This is the pressure tube and frame of a double-acting air cylinder. Distances run from its rear face.
- Piston: 50 H9 bore; its seal (Ø50.9 free) enters from the front and sweeps 16.5 to 94.7 mm.
- Rear plate: Ø51.9 × 5, outer face at 1.5 mm, outer edge chamfered 1 mm; held permanently. Behind it, a clevis centres by a Ø54.9 × 1.2 spigot. The clevis's Ø32 pad, 1.54 mm high from the rear face, backs the plate against the piston's blows, so the plate's step lies at 6.5 ± 0.02 mm.
- Front collar: Ø51.9 rim, 6.3 thick, seated at 102 mm; its hub ends flush at 115.5 mm. A DIN 472 52 × 2 ring holds it against 9 kN blows. Its rim and the rear plate each carry an O-ring, Ø52.7 until it is squeezed.
- Both ends: four M8 screws on a 50 mm square, 13 mm engaged.
- Two Rc 1/4 ports on one side; fittings enter 11 mm.
- Other three sides: sliding M3 nuts, head 5.5 × 1.5, neck Ø4.
- Room across: 90 × 75 mm.
- 1.0 MPa, proof 1.5 MPa.
- 20,000 a year, in several lengths.

Several lengths from one tool call for an extrusion, in 6063-T6. The bore is open at both ends, so a hone can run through. It is honed to 50.04 mm, and hard anodising closes it into H9.

A 12 mm deep port over a 2 mm wall puts the port face 39 mm from the axis. A square that size would be 78 mm, too big for the room, so the section is 64 mm square with one 7 mm ridge. The other faces are sunk by 3 mm and carry T-slots, 4.3 mm open and 5.8 mm inside. The ports' floors are 2 mm thick over the bore, but only 1 mm where they reach over the Ø52 seats. Even a whole floor of 1 mm, as a clamped disc of Ø13.6, would bear 0.75 × 1.5 × 6.8² = 52 MPa at proof pressure, and 6063-T6 yields at about 170 MPa.

A 1 mm lip swaged over the rear plate's chamfer holds it without a fastener. At the front, 5 mm of rim stands before the ring groove, above DIN 472's 4.5 mm.

The front drilling opens into a Ø51.8 gallery. The free piston seal passes it untouched, and a cone then squeezes it into the bore. The M8 core holes run right through and are tapped 15 mm deep from each end.

The model, in FreeCAD:

```python
"""Body. Rear face on z = 0. Before it is swaged, its recess is shallower and it has no lip."""

import FreeCAD as App
import Part
from FreeCAD import Vector

BORE = 50
STROKE = 75
EDGE = 0.3
SIDE = 64
CORNER = 3
BODY_L = 40.5 + STROKE
SINK, SINK_W = 3, 34  # three faces are sunk between the corner lobes, with 45 degree flanks
DIE_R, RAIL_R = 0.4, 0.2
RAIL_W, RAIL_GAP, RAIL_WALL = 8, 4.3, 1.1  # T-slot for the M3 rail nuts
RIDGE_H, RIDGE_W, RIDGE_FOOT = 7, 19, 25  # port ridge
BOLT_PITCH = 50  # mounting face: 4 x M8 on a 50 square, at both ends
BOLT_D = 8
BOLT_CORE = 6.8
BOLT_TAP = 15
BOLT_SINK = 8.6
BORE_HONED = BORE + 0.04  # H9 once it is hard anodised
SEAT_D = 52  # seats of collar and rear plate
RECESS_D, RECESS_H = 55, 1.5  # rear recess, which centres the clevis
SWAGE = 1  # lip that is swaged over the rear plate's chamfer; the clevis's pad keeps the piston's blow off it
COLLAR_DEPTH = 13.5  # front face to the collar's step
RING_RIM, RING_GROOVE_D, RING_GROOVE_W = 5, 55, 2.15  # groove for a DIN 472 ring 52 x 2, which asks for a rim of 4.5
LEAD_IN, LEAD_L = 0.5, 1.4  # 20 degree lead-ins, wider than the free seals
EASE, EASE_L = 0.4, 0.7  # 30 degree edges that an O-ring is pushed past
PORT_D = 13.157
PORT_REAR, PORT_FRONT = 12, 16
PORT_DEPTH = 12
PORT_SINK = 13.8
PORT_THREAD, RUNOUT_D = 7.3, 13.6  # full thread (ISO 7-1 asks for 6.7), then a free run-out for the tap's lead and the fitting's nose
FEED_D, FEED_OFF = 3.5, 2.5  # drilling from each port into its chamber; the rear one's distance from the end wall
STEP_L, GALLERY_W = 0.8, 3.8  # behind the collar's step, the front drilling opens into a gallery that the piston seal passes untouched
PLATE_T = 5
HALF = SIDE / 2
PORT_FACE = HALF + RIDGE_H
REAR_WALL = RECESS_H + PLATE_T
FRONT_WALL = BODY_L - COLLAR_DEPTH
RING_FRONT = BODY_L - RING_RIM
RING_BACK = RING_FRONT - RING_GROOVE_W
GALLERY_D = BORE + 2 * (LEAD_IN + EASE)
GALLERY_FRONT = FRONT_WALL - STEP_L
GALLERY_BACK = GALLERY_FRONT - GALLERY_W
BORE_END = GALLERY_BACK - EASE_L - LEAD_L
PORTS = (PORT_REAR, BODY_L - PORT_FRONT)
FEEDS = (REAR_WALL + FEED_OFF, GALLERY_BACK + GALLERY_W / 2)
X, Y, Z = Vector(1, 0, 0), Vector(0, 1, 0), Vector(0, 0, 1)


def polygon(points):
    """A face with the given corners."""
    return Part.Face(Part.makePolygon(points + points[:1]))


def half_section(*corners):
    """A face of (radius, z) corners, to be revolved about Z."""
    return polygon([Vector(r, 0, z) for r, z in corners])


def lobed_square(sunk_faces):
    """The outline that body and clevis share. The faces are sunk in turn from -X by way of -Y."""
    floor = HALF - SINK
    corners = []
    for i in range(4):
        side = [(HALF, CORNER - HALF), (HALF, HALF - CORNER)]
        if i < sunk_faces:
            side[1:1] = [(HALF, -SINK_W / 2 - SINK), (floor, -SINK_W / 2), (floor, SINK_W / 2), (HALF, SINK_W / 2 + SINK)]
        turn = App.Rotation(Z, 180 + 90 * i)
        corners += [turn.multVec(Vector(x, y, 0)) for x, y in side]
    return polygon(corners)


def body_outline():
    """The outside of the extrusion: three switch rails, and the port ridge toward +Y."""
    # One wall of a rail, standing on x = 0
    wall = polygon([
        Vector(0, RAIL_W / 2 - RAIL_WALL, 0),
        Vector(SINK - RAIL_WALL, RAIL_W / 2 - RAIL_WALL, 0),
        Vector(SINK - RAIL_WALL, RAIL_GAP / 2, 0),
        Vector(SINK, RAIL_GAP / 2, 0),
        Vector(SINK, RAIL_W / 2, 0),
        Vector(0, RAIL_W / 2, 0),
    ]).extrude(Z * BODY_L)
    wall = wall.makeFillet(RAIL_R, [e for e in wall.Edges if e.BoundBox.ZLength > 1 and e.CenterOfMass.x > 0.01])

    ridge = polygon([
        Vector(RIDGE_FOOT / 2, HALF, 0),
        Vector(RIDGE_W / 2, PORT_FACE, 0),
        Vector(-RIDGE_W / 2, PORT_FACE, 0),
        Vector(-RIDGE_FOOT / 2, HALF, 0),
    ]).extrude(Z * BODY_L)
    outline = lobed_square(3).extrude(Z * BODY_L).fuse(ridge).removeSplitter()
    outline = outline.makeFillet(DIE_R, [e for e in outline.Edges if e.BoundBox.ZLength > 1])

    rails = []
    for angle in (180, 270, 360):
        for side in (wall, wall.mirror(Vector(), Y)):
            rails.append(side.translated(X * (HALF - SINK)).rotated(Vector(), Z, angle))
    return outline.multiFuse(rails).removeSplitter()


def countersunk_hole(d, sink_d, depth, point, direction):
    """A hole from the point along the direction, with a 90 degree countersink."""
    hole = Part.makeCylinder(d / 2, depth, point, direction)
    return hole.fuse(Part.makeCone(sink_d / 2, 0, sink_d / 2, point, direction))


recess = RECESS_H
lip = SWAGE

seat, bore, step = SEAT_D / 2, BORE_HONED / 2, BORE / 2 + LEAD_IN
mouth = [(seat - lip, recess), (seat, recess + lip)] if lip else [(seat + LEAD_IN, recess), (seat, recess + LEAD_L)]
body = body_outline()

# Recess, rear seat, bore and collar seat
body = body.cut(half_section(
    (0, 0), (RECESS_D / 2 + EDGE, 0), (RECESS_D / 2, EDGE), (RECESS_D / 2, recess), *mouth, (seat, REAR_WALL), (bore, REAR_WALL),
    (bore, BORE_END), (step, BORE_END + LEAD_L), (step, FRONT_WALL), (seat, FRONT_WALL), (seat, BODY_L - LEAD_L), (seat + LEAD_IN, BODY_L), (0, BODY_L),
).revolve(Vector(), Z, 360))

# Ring groove and gallery; their rear edges are eased, as the seals pass them
for wall, d, back, width in ((seat, RING_GROOVE_D, RING_BACK, RING_GROOVE_W), (step, GALLERY_D, GALLERY_BACK, GALLERY_W)):
    body = body.cut(Part.makeCylinder(d / 2, width, Z * back))
    body = body.cut(Part.makeCone(wall, wall + EASE, EASE_L, Z * (back - EASE_L)))

# Mounting holes: extruded right through, tapped from both ends
for x in (-BOLT_PITCH / 2, BOLT_PITCH / 2):
    for y in (-BOLT_PITCH / 2, BOLT_PITCH / 2):
        body = body.cut(Part.makeCylinder(BOLT_CORE / 2, BODY_L, Vector(x, y, 0)))
        for z, inward in ((0, Z), (BODY_L, -Z)):
            body = body.cut(countersunk_hole(BOLT_D, BOLT_SINK, BOLT_TAP, Vector(x, y, z), inward))

# Ports, their run-outs, and their drillings into the chambers
for port, feed in zip(PORTS, FEEDS):
    body = body.cut(countersunk_hole(PORT_D, PORT_SINK, PORT_THREAD, Vector(0, PORT_FACE, port), -Y))
    body = body.cut(Part.makeCylinder(RUNOUT_D / 2, PORT_DEPTH - PORT_THREAD, Vector(0, PORT_FACE - PORT_DEPTH, port), Y))
    body = body.cut(Part.makeCylinder(FEED_D / 2, PORT_FACE - bore + 1, Vector(0, PORT_FACE, feed), -Y))

result = body
Part.show(result)
```
